Body of a motor-driven linear slide, with its rail, ball screw and end bearings. Datum: front end, mid-width, on the mounting plane.

- Mounting: M4 screws from below at 34, 209 and 384 mm, 17 each side, reaching 6 mm in. One flank, 28 from the middle, lies against a shoulder.
- Rail: 24 wide, 380 long, underside 6.5 up. Ten M4 screws from 29 mm at 40 pitch, reaching 6 mm below it.
- Guide block: 40 wide, its underside 9.9 up.
- Bearing carriers at both ends, 418 apart, each with M3 holes 25 each side, 7 and 20 up, and a tongue 43.96 wide from 7.5 up.
- Carriage wings pass 28 up.
- Limit switches on either flank, 11 up: M3 screws 8 each side of 53, 209 and 365, reaching 5 mm in.
- Load: 120 N along the slide and 250 N away from the seat.
- Earth: through the screws to the frame, as the motor runs on 200 V.
- 12 a year.

The rail, both bearing carriers and the seat must agree, so one piece carries them all. I mill a channel 418 × 56 × 26 mm from 6061 and anodise it with all threads masked, because the screws earth it.

The 7.5 mm floor has a rail seat 1 mm deep and 24.12 wide. The rail is pushed against one wall of it while its screws are tightened, so the play doesn't matter. The inside is 44 mm wide: 2 mm clear of the guide block each side, and a close fit for the carriers' tongues.

The 6 mm walls take M3 threads in their ends, 9 deep. At 26 mm high they pass 2 mm under the carriage's wings. Both flanks have the switch threads, so one part serves left and right slides. The switch screws reach 5 mm in and stay out of the channel. Side and end holes are drilled in a jig.

The part in FreeCAD (millimetres):

```python
"""Bed. x runs along it from 32 at the front end to 450; y is 0 at mid-width, and z is 0 on the mounting plane."""

import FreeCAD as App
import Part
from FreeCAD import Vector

X, Y, Z = Vector(1, 0, 0), Vector(0, 1, 0), Vector(0, 0, 1)
BOTH = (1, -1)
SIDE_PLAY = 0.12  # of the rail in its seat; it is pushed against one wall as it is screwed down
METRIC = {3: 0.5, 4: 0.7}  # pitch of each thread


def tapped(at, out, m, depth, through=False):
    """Cutters for like tapped holes: their mouths, and the way out of the metal."""
    pitch = METRIC[m]
    core = round(m - pitch + 0.001, 2 if m <= 3 else 1)
    cutters = []
    for p in at:
        cutters.append(Part.makeCylinder(m / 2, depth, Vector(*p), out * -1))
        if not through:
            cutters.append(Part.makeCylinder(core / 2, depth + 3 * pitch, Vector(*p), out * -1))
    return cutters


BED_FROM, BED_TO, BED_W, BED_H, BED_WALL, BED_FLOOR = 32, 450, 56, 26, 6, 7.5
CHANNEL_W = BED_W - 2 * BED_WALL
RAIL_W = 24
RAIL_PITCH = 40
RAIL_SEAT = 6.5
RAIL_FROM = 51
RAIL_SCREWS = 10
CARRIAGE_L = 60
STRIP_Z = 9
SWITCH_PITCH = 16
OVERRUN = 8
FLAG_W = 20
BUFFER_L = 25
TRAVEL_FROM, TRAVEL_TO = BED_FROM + BUFFER_L + CARRIAGE_L / 2, BED_TO - BUFFER_L - CARRIAGE_L / 2
SWITCH_X = (TRAVEL_FROM + OVERRUN - FLAG_W / 2, (TRAVEL_FROM + TRAVEL_TO) / 2, TRAVEL_TO - OVERRUN + FLAG_W / 2)
BED_RAIL_HOLES = tapped([(RAIL_FROM + 10 + k * RAIL_PITCH, 0, RAIL_SEAT) for k in range(RAIL_SCREWS)], Z, 4, RAIL_SEAT, True)
BED_HOLES = tapped([(x, s * 17, BED_FLOOR) for x in (66, 241, 416) for s in BOTH], Z, 4, BED_FLOOR, True)
WALL_SCREWS = [(s * (BED_W - BED_WALL) / 2, z) for s in BOTH for z in (7, 20)]
BED_END_HOLES = [tapped([(x, y, z) for y, z in WALL_SCREWS], out, 3, 9) for x, out in ((BED_FROM, X * -1), (BED_TO, X))]
SWITCH_SCREW_X = [x + s * SWITCH_PITCH / 2 for x in SWITCH_X for s in BOTH]
BED_SIDE_HOLES = [tapped([(x, s * BED_W / 2, STRIP_Z + 2) for x in SWITCH_SCREW_X], Y * s, 3, BED_WALL, True) for s in BOTH]


def block(x, y, z):
    """A box between two values of x, of y and of z."""
    return Part.makeBox(x[1] - x[0], y[1] - y[0], z[1] - z[0], Vector(x[0], y[0], z[0]))


def across(width):
    return -width / 2, width / 2


bed = block((BED_FROM, BED_TO), across(BED_W), (0, BED_H))
bed = bed.cut(block((BED_FROM, BED_TO), across(CHANNEL_W), (BED_FLOOR, BED_H)))
bed = bed.cut(block((BED_FROM, BED_TO), across(RAIL_W + SIDE_PLAY), (RAIL_SEAT, BED_FLOOR)))
for holes in (BED_RAIL_HOLES, BED_HOLES, *BED_END_HOLES, *BED_SIDE_HOLES):
    for cutter in holes:
        bed = bed.cut(cutter)

result = bed.removeSplitter()
Part.show(result)
```
